- Carries the three digit rings of a pipette's volume counter; 100,000 a year.
- Datum: underside on the ring axis, z up, ejector side +x.
- Rings: 15.4 mm across, digits at z 12.6, 18.6 and 24.6, read from −y through a 6.4 mm wide window. The top ring is dragged axially by a sliding shaft and must not load the others; its seat is at z 26.2.
- A 7 mm piston head passes up the middle to z 25.5.
- Pinion axle: 1.5 mm, at x 9.8, from z 1.
- Lid: rests at z 35, with 1.58 mm holes at x 9.4, y ±5.2, 2 mm deep.
- Click spring: strip 13.6 × 6.5 × 0.12 mm, face at x 6.7, lower edge z 28.2, borne on a 12 mm span with 3 N.
- Ejector blade: 6 mm wide, x 14.3 to 15.8, sliding.
- Handle's hollow: 18.2 mm wide, x −10.9 to 16.5, tapering to 9.8 mm at the rear; four ribs 0.8 mm proud at x −5.5 and 12.4.

The frame has to keep ring, axle and spring positions true to each other, so it is one moulding in stiff glass-filled nylon.

A central tube, 10 mm across at its foot, carries the two lower rings on its outside. The top ring stands on its end at z 26.2, so the shaft's downward drag goes straight into the tube. Both tube faces are drafted 0.55°. The bore narrows from 8 to 7.5 mm and still clears the piston head.

The 3 mm base follows the hollow and its ribs, which stops it turning. A 6.5 mm notch guides the blade, and a blind hole takes the axle.

Three walls rise to the lid and leave the −y side open for reading. The two rear ones seat the strip's ends in recesses. A relief 12 mm wide lets its middle flex. Two 1.6 mm pegs are a light press in the lid's holes.

The part in CadQuery (millimetres):

```python
"""Counter frame. Base with a guide for the ejector's blade, bearing tube, three walls and two pegs for the lid

Heights here are measured from the handle's mouth: the frame's underside, the brief's z 0, is at z 27.
"""

from math import cos, radians, sin, tan
import cadquery as cq

DRAFT = 0.55
PLAY = 0.25
FIT = 0.1
MARGIN = 0.3
FLAT_X = 4
ROOM_HALF_W, ROOM_FRONT, ROOM_REAR, ROOM_REAR_HALF_W = 9.4, 11.2, 16.8, 5.1
RIB_W = 1.3
SEAT_X, SEAT_PROUD = (-5.5, 12.4), 0.8  # two pairs of ribs in the handle's hollow
BLADE_X = (14.3, 15.8)
BLADE_W = 6
DRUM_R = 7.7
MODULE = 0.7
RING_TEETH = 20
PINION_TEETH = 8
BASE, BASE_T, FRAME_TOP, LID_T, TUBE_D, TUBE_BORE, TUBE_TOP = 27, 3, 62, 2, 10, 8, 53.2
LID_PEGS = ((9.4, 5.2), (9.4, -5.2))
LID_PEG_D = 1.6
AXLE_D = 1.5
CROWN_R = 6.5
FLUTE_DEPTH = 0.35
LEAF_T, LEAF_H, LEAF_L, LEAF_SPAN, LEAF_R, LEAF_FLAT, LEAF_ANGLE, LEAF_PRELOAD = 0.12, 6.5, 13.6, 12, 0.8, 0.5, 40, 0.2
RINGS = BASE + BASE_T
AXLE_X = MODULE * (RING_TEETH + PINION_TEETH) / 2
LEAF_RISE = (2 * LEAF_R + LEAF_T) * (1 - cos(radians(LEAF_ANGLE))) + LEAF_FLAT * sin(radians(LEAF_ANGLE))
LEAF_X, LEAF_Z = CROWN_R - FLUTE_DEPTH - LEAF_PRELOAD + LEAF_RISE, FRAME_TOP - LEAF_H - MARGIN


def lean(height):
    """What a drafted wall moves over this height."""
    return height * tan(radians(DRAFT))


def level(z):
    return cq.Workplane("XY", origin=(0, 0, z))


def room(z, play=0):
    """The handle's inside at height z, less the play of what fits in it."""
    return (
        level(z)
        .moveTo(-FLAT_X, ROOM_HALF_W)
        .threePointArc((-ROOM_FRONT, 0), (-FLAT_X, -ROOM_HALF_W))
        .lineTo(FLAT_X, -ROOM_HALF_W)
        .lineTo(ROOM_REAR, -ROOM_REAR_HALF_W)
        .lineTo(ROOM_REAR, ROOM_REAR_HALF_W)
        .lineTo(FLAT_X, ROOM_HALF_W)
        .close()
        .offset2D(-lean(z) - play, "intersection")
    )


def between(z, x0, x1, width=40):
    """A band across the section at height z, from x0 to x1."""
    return cq.Workplane("XY", origin=((x0 + x1) / 2, 0, z)).rect(x1 - x0, width)


def tube_r(z):
    """The radius of the frame's tube, on which the rings turn."""
    return TUBE_D / 2 - lean(z - RINGS)


# base, notched for the four ribs in the handle's hollow
half = RIB_W / 2 + lean(RINGS - BASE) + FIT
base = room(RINGS, FIT).extrude(-BASE_T)
for x in SEAT_X:
    base = base.cut(between(RINGS, x - half, x + half).extrude(-BASE_T))
base = base.union(room(RINGS, SEAT_PROUD + FIT).extrude(-BASE_T))
base = base.cut(between(RINGS, BLADE_X[0] - PLAY, 20, BLADE_W + 2 * PLAY).extrude(-BASE_T))

# three walls around the drum
wall_h = FRAME_TOP - RINGS
walls = (
    between(RINGS, 4.5, 11.4).extrude(wall_h, taper=DRAFT)
    .cut(between(RINGS, 0, 20, 8).extrude(wall_h, taper=-DRAFT))
    .union(between(RINGS, -20, -5, 11).extrude(wall_h, taper=DRAFT))
    .intersect(room(RINGS, FIT).extrude(wall_h, taper=DRAFT))
    .cut(level(RINGS).circle(DRUM_R + 0.4).extrude(wall_h, taper=-DRAFT))
)

tube = (
    cq.Workplane("XZ")
    .polyline([(0, RINGS), (tube_r(RINGS), RINGS), (tube_r(TUBE_TOP), TUBE_TOP), (0, TUBE_TOP)])
    .close()
    .revolve(360, (0, 0), (0, 1))
)
bore = (
    cq.Workplane("XZ")
    .polyline([
        (0, BASE),
        (TUBE_BORE / 2 + 1, BASE),
        (TUBE_BORE / 2, BASE + 2),
        (TUBE_BORE / 2 - lean(TUBE_TOP - BASE), TUBE_TOP),
        (0, TUBE_TOP),
    ])
    .close()
    .revolve(360, (0, 0), (0, 1))
)

# seat of the click spring
seat = between(FRAME_TOP, 0, LEAF_X + LEAF_T + lean(LEAF_H), LEAF_L + MARGIN).extrude(LEAF_Z - FRAME_TOP, taper=DRAFT)
# relief, so that only its ends bear
relief = between(FRAME_TOP, 0, LEAF_X + 1.4, LEAF_SPAN).extrude(LEAF_Z - FRAME_TOP - 1, taper=DRAFT)

axle_hole = level(RINGS).center(AXLE_X, 0).circle((AXLE_D + FIT) / 2).extrude(-(BASE_T - 1))
pegs = level(FRAME_TOP).pushPoints(LID_PEGS).circle(LID_PEG_D / 2).extrude(LID_T - FIT)

frame = (
    base.union(walls)
    .union(tube)
    .cut(bore)
    .cut(seat)
    .cut(relief)
    .cut(axle_hole)
    .union(pegs)
    .faces(">Z")
    .edges()
    .chamfer(0.2)
)

result = frame
```
